Air cylinders leave our works with two open Rc1/8 ports, and dirt in them ruins the seals. Design a closure that keeps each port clean in transport and storage. The customer pulls it out by hand, without tools, and throws it away.

The port is drilled 8.5 mm and 9 mm deep, with a thread of 9.728 mm major diameter and a countersink of 10 mm at its mouth. It sits in the middle of a flat strip 14 mm wide, and the closure should not overhang that strip. The carton leaves 10 mm above it. There is no air pressure, only handling and vibration. The thread must stay undamaged and free of crumbs. We use 40,000 a year.

A push-in plug in LDPE suits a port that only has to stay clean. The plastic is soft enough for the thread's crests to bite into without harm to the metal, and tough enough not to crumble.

The stem is 9 mm across under the head and tapers at 3° to 8.5 mm at its end, 4.5 mm down, where a 0.4 mm radius leads it into the port. It tightens as it goes in. It is hollow, with walls of about 1 mm, so it can yield inward. A closed floor at its end keeps dirt out.

The head is 12.5 mm across and 3 mm high. That covers the 10 mm countersink, stays inside the 14 mm strip, and leaves 3 mm of height for fingers to grip.

It is injection moulded, parted under the head. The head is dished, which keeps the walls even, and the 3° taper lets the plug leave the mould. The gate is in the middle of the stem's end, where its mark is hidden in the port.

The model, in FreeCAD:

```python
"""Port plug."""

import FreeCAD as App
import Part
from FreeCAD import Vector
from math import radians, tan

PLUG_HEAD_D, PLUG_HEAD_H = 12.5, 3
PLUG_STEM_D, PLUG_STEM_L = 9, 4.5  # the crests of the port's thread bite into it
PLUG_WALL, PLUG_DRAFT, PLUG_R = 1, 3, 0.4
PLUG_TAPER = 2 * tan(radians(PLUG_DRAFT))


def half_section(profile):
    """The face that a list of (diameter, z) encloses, beside the axis."""
    points = [Vector(d / 2, 0, z) for d, z in profile]
    return Part.Face(Part.makePolygon(points + [points[0]]))


def plug_hollow():
    """The half section of the plug's dish and of the hollow in its stem."""
    dish_d, hollow_d = PLUG_HEAD_D - 2 * PLUG_WALL - PLUG_TAPER * PLUG_HEAD_H, PLUG_STEM_D - 2 * PLUG_WALL
    floor = PLUG_WALL - PLUG_STEM_L
    return half_section([(0, floor), (hollow_d + PLUG_TAPER * floor, floor), (hollow_d + PLUG_TAPER * PLUG_WALL, PLUG_WALL),
                         (dish_d - PLUG_TAPER * (PLUG_HEAD_H - PLUG_WALL), PLUG_WALL), (dish_d, PLUG_HEAD_H), (0, PLUG_HEAD_H)])


axis = Vector(0, 0, 1)
plug = half_section([(0, -PLUG_STEM_L), (PLUG_STEM_D - PLUG_TAPER * PLUG_STEM_L, -PLUG_STEM_L), (PLUG_STEM_D, 0),
                     (PLUG_HEAD_D, 0), (PLUG_HEAD_D - PLUG_TAPER * PLUG_HEAD_H, PLUG_HEAD_H),
                     (0, PLUG_HEAD_H)]).revolve(Vector(0, 0, 0), axis, 360)
plug = plug.cut(plug_hollow().revolve(Vector(0, 0, 0), axis, 360)).removeSplitter()

# every rim but the parting line, the only one as wide as the head
rims = [edge for edge in plug.Edges
        if isinstance(edge.Curve, Part.Circle) and abs(edge.Curve.Radius - PLUG_HEAD_D / 2) > 1e-4]
plug = plug.makeFillet(PLUG_R, rims)

result = plug
Part.show(result)
```
